A 45 mm steel post stands in a socket of steel tube, 54 mm outside with a 4 mm wall, and is held by M8 × 10 set screws from the side. The tube's wall alone is too thin for their threads. This piece gives one screw its thread; it is fixed in the socket's wall for good, must not touch the post, and should hide the whole screw. Each exhibit has two, so the yearly need is four.

A 4 mm wall holds only three turns of M8, which would strip when the screw is tightened hard on the post. The boss is 10 mm long and has eight; the screw, whose tip reaches 1 mm out of it to the post, fills seven.

It is a plain threaded sleeve of 13.9 mm diameter, set in a 14 mm hole in the socket's wall and welded round its outside. S235 matches the tube and welds without preparation. Around the M8 thread it leaves almost 3 mm of steel. Placed half a millimetre short of the socket's bore, it clears the post, stands 6.5 mm proud outside and takes in the 10 mm screw.

It is turned from bar, tapped through in the same chucking and parted off. Both ends get a 0.3 mm chamfer.

The part in CadQuery (millimetres):

```python
"""Socket boss."""

import cadquery as cq

SOCKET_BOSS = (14, 10)


def make_socket_boss():
    return sleeve(SOCKET_BOSS[0] - 0.1, 8, SOCKET_BOSS[1])  # M8


def sleeve(d, bore, length, edge=0.3):
    return (
        cq.Workplane("XY")
        .circle(d / 2)
        .circle(bore / 2)
        .extrude(length)
        .faces("<Z or >Z")
        .edges()
        .chamfer(edge)
    )


result = make_socket_boss()
```
